Air reaches each digit of a rehabilitation glove through a 6 x 4 mm polyurethane tube, and this fitting passes it on to the first bellows. Both meet inside a clip; take its middle as zero and X toward the fingertip.

The bellows' neck is soft TPU, 9.7 mm bore, from X 5.75 to 8.75. Its folds begin there with the same bore. The clip has a 13.4 mm round pocket from X 4.55 for whatever takes the thrust, up to 27 N: 22.6 N from the air at 180 kPa, and 4.6 N from the folds of a long bellows, which a straight finger presses 9 mm short. The tube comes from the minus side and may end anywhere up to that pocket.

The bellows tends to squirm sideways at 180 kPa and needs guiding from inside. It bends up to 75 degrees. The shortest one closes to 16.8 mm on a straight finger, and a guide reaches 8 mm in from its far end. Let 16 cm³/s of free air through. 50,000 a year.

Two soft parts of different bore have to seal on one hard piece, so it is a reducing double barb, moulded in acetal. The tube side is 7.5 mm long with a 4.7 mm ridge in the 4 mm bore. The neck side has a 10.6 mm ridge, which stretches the neck by 9 %.

Between them a 13.1 mm flange, 1 mm thick, sits in the clip's pocket and takes the thrust. A flat 0.5 mm deep on its rim holds the gate, so the stub can't touch the clip.

Beyond the neck a horn runs 8 mm into the folds. It tapers to 8.4 mm so that the bellows can still bend, and stays 0.8 mm short of the guide from the other end. The tube side has a bore of 2 to 2.2 mm, where the air moves at about 5 m/s. The horn side is bored to 5.2 mm and more, which avoids a thick lump of plastic.

The model, in FreeCAD:

```python
"""Inlet nipple. Joins the tube to the first bellows inside the base clip."""

import FreeCAD as App
import Part
from FreeCAD import Vector

CLIP_LENGTH = 17.5
NOTCH_RADIUS = 0.3
ROOT_DIAMETER = 10.8
BELLOWS_WALL = 0.55
NECK_BORE = ROOT_DIAMETER - 2 * BELLOWS_WALL
NECK_LENGTH = 3
LIP_DIAMETER = 13.1
FLANGE_WIDTH = 1
WAIST_BORE = 5.2
GATE_FLAT = 0.5  # on the rim of a flange; it keeps the stub of the gate clear of the clip
HORN = ((7.5, 8.4), (8, 7.4))
TUBE_BORE = 4
TUBE_BARB_BORE = 2.2


class Barb:
    def __init__(self, bore, shank, ridge, length, cone):
        self.bore, self.shank, self.ridge, self.length, self.cone = bore, shank, ridge, length, cone


NECK_BARB = Barb(NECK_BORE, 10.2, 10.6, NECK_LENGTH, 1)  # it stretches a neck by 9 %, which then seals with 0.3 MPa before it is clipped
TUBE_BARB = Barb(TUBE_BORE, 4.2, 4.7, 7.5, 3)


def barb(size, root, way=1):
    """Outline (x, radius) of a barb from its root at x to its tip; it points that way along X."""
    ridge, tip = root + way * (size.length - size.cone), root + way * size.length
    return [(root, size.shank / 2), (ridge, size.shank / 2), (ridge, size.ridge / 2), (tip, size.bore / 2 - 0.1)]


def turned(outline, notches=()):
    """A round piece about X from its half section, with those inside corners rounded."""
    points = [Vector(x, radius, 0) for x, radius in outline]
    half = Part.Face(Part.makePolygon(points + points[:1]))
    part = half.revolve(Vector(0, 0, 0), Vector(1, 0, 0), 360)
    edges = [e for e in part.Edges if isinstance(e.Curve, Part.Circle)
             and any(abs(e.Curve.Center.x - x) < 1e-4 and abs(e.Curve.Radius - radius) < 1e-4
                     for x, radius in notches)]
    return part.makeFillet(NOTCH_RADIUS, edges) if edges else part


NECK_END = CLIP_LENGTH / 2 - NECK_LENGTH
FLANGE_BACK, FLANGE_FLAT = NECK_END - FLANGE_WIDTH, LIP_DIAMETER / 2 - GATE_FLAT
NECK_SPIGOT = [(FLANGE_BACK, LIP_DIAMETER / 2), (NECK_END, LIP_DIAMETER / 2), *barb(NECK_BARB, NECK_END),
               *((CLIP_LENGTH / 2 + length, diameter / 2) for length, diameter in HORN)]
SPIGOT_ROOT = NECK_SPIGOT[2]
MOUTH = [(NECK_SPIGOT[-1][0], WAIST_BORE / 2 + 0.15), (NECK_END, WAIST_BORE / 2)]
INLET_WAY = [(FLANGE_BACK - TUBE_BARB.length, TUBE_BARB_BORE / 2), (NECK_END, TUBE_BARB_BORE / 2 - 0.1)]


def flanged(outline, notches):
    """A round fitting, with the flat for its gate on each flange."""
    part = turned(outline, notches)
    box = part.BoundBox
    beyond = Part.makeBox(box.XLength + 2, LIP_DIAMETER, 2 * LIP_DIAMETER,
                          Vector(box.XMin - 1, FLANGE_FLAT, -LIP_DIAMETER))
    return part.cut(beyond)


for_tube = barb(TUBE_BARB, FLANGE_BACK, -1)

result = flanged([*for_tube[::-1], *NECK_SPIGOT, *MOUTH, *INLET_WAY[::-1]], [for_tube[0], SPIGOT_ROOT])
Part.show(result)
```
